In a syringe pump's pusher, a half nut is drawn off the drive screw when the user pinches a tab. This piece links tab and nut, and slides in a closed, greased pocket. Datum: screw axis; y is the release direction, z up, x along the screw, with the pocket's middle at x 0.
- Half nut: 13 mm high, back face at y 16, centred on z 0, two M3 threads at x ±3.5.
- Tab: underside at z 41.9, two M3 threads at x ±3.5, y −27.5.
- The pocket is 15 mm wide along x. The pusher's room is y −43 to 43, z −10.5 to 41.5, open above towards the tab.
- Travel 3.5 mm. The 9.5 mm screw must stay clear.
- A return spring, 7 mm outside and 26 mm long when fitted, acts along y at z 27.5 against a pocket wall at y 29.5.
- Loads: 16 N at the tab, 25 N outward from the nut. The pocket's wall takes the thrust itself.
- 1,000 a year.

The tab sits above and in front of the screw and the nut bears from behind, so the carrier has to reach over the screw. I give it a horizontal beam 12 mm high, a leg 10 mm thick down to the nut, and a neck 8 mm wide up to the tab. The loads are small. What matters is smooth sliding, so I mill it from free-cutting steel and nickel plate it against wear and rust.

It is 14.8 mm thick, which leaves 0.1 mm on each side in the pocket. Inside corners have a radius of 3.4 mm to suit the cutter.

All screw heads are sunk, because nothing may stand out in the pocket. Those for the nut enter from behind, leaving 4.5 mm of metal under the head. Those for the tab enter from under the beam. The spring lies in a 7.5 mm bore, 22.5 mm deep, so most of its length is guided and only the last 3.5 mm is free. That gap is also the travel: the leg's back, at y 26, stops against the pocket's wall.

The model, in build123d:

```python
"""Nut carrier. Here z 0 lies 12.5 mm below the screw axis; x and y are as in the brief."""

from build123d import *

SCREW_Z = 12.5
PUSHER_TOP = 54
MOVING_TAB_Y = -26
TAB_LIFT = 0.4
PAIR, TAB_HOLE_Y = (-3.5, 3.5), -1.5  # screws of the tabs and the half nut
CARRIER_T = 14.8
RELEASE = 3.5
CUTTER_R = 3.4
BEAM_FRONT, BEAM_LOW, BEAM_TOP, LEG_LOW, LEG_FRONT, LEG_BACK, NECK_W = -38.5, 34, 46, 5, 16, 26, 8
NECK_Y = MOVING_TAB_Y + TAB_HOLE_Y
GRIP = 4.5
NECK_GRIP = 10.5
SPRING_D = 7
SPRING_L = 26
SPRING_Z = 40
SPRING_Y, SPRING_BORE = LEG_BACK + RELEASE - SPRING_L, SPRING_D + 0.5
CLEAR = {2.5: 2.9, 3: 3.4, 4: 4.5, 6: 6.6}
HEAD_BORE = 6
UP = (0, 0, 1)
DOWN = (0, 0, -1)
REAR = (0, 1, 0)


def at(x, y, z, way=UP):
    """A place whose z axis points the given way."""
    return Plane((x, y, z), z_dir=way).location


def rounded(corners):
    """A polygon; a third number rounds that corner."""
    with BuildSketch() as shape:
        Polygon(*[c[:2] for c in corners], align=None)
        for x, y, r in (c for c in corners if len(c) == 3):
            fillet(shape.vertices().sort_by_distance((x, y, 0))[0], r)
    return shape.sketch


def carrier_outline():
    front, back, r = NECK_Y - NECK_W / 2, NECK_Y + NECK_W / 2, CUTTER_R
    return rounded([(BEAM_FRONT, BEAM_LOW), (LEG_FRONT, BEAM_LOW, r), (LEG_FRONT, LEG_LOW), (LEG_BACK, LEG_LOW, r + 0.3),
                    (LEG_BACK, BEAM_TOP, r + 0.3), (back, BEAM_TOP, r), (back, PUSHER_TOP + TAB_LIFT), (front, PUSHER_TOP + TAB_LIFT),
                    (front, BEAM_TOP, r), (BEAM_FRONT, BEAM_TOP)])


with BuildPart() as carrier:
    with BuildSketch(Plane.YZ):
        add(carrier_outline())
    extrude(amount=CARRIER_T / 2, both=True)
    with Locations(*[at(x, NECK_Y, BEAM_LOW, DOWN) for x in PAIR]):
        CounterBoreHole(CLEAR[3] / 2, HEAD_BORE / 2, PUSHER_TOP + TAB_LIFT - NECK_GRIP - BEAM_LOW)
    with Locations(*[at(x, LEG_BACK, SCREW_Z, REAR) for x in PAIR]):
        CounterBoreHole(CLEAR[3] / 2, HEAD_BORE / 2, LEG_BACK - LEG_FRONT - GRIP)
    with Locations(at(0, LEG_BACK, SPRING_Z, REAR)):
        Hole(SPRING_BORE / 2, LEG_BACK - SPRING_Y)

result = carrier.part
```
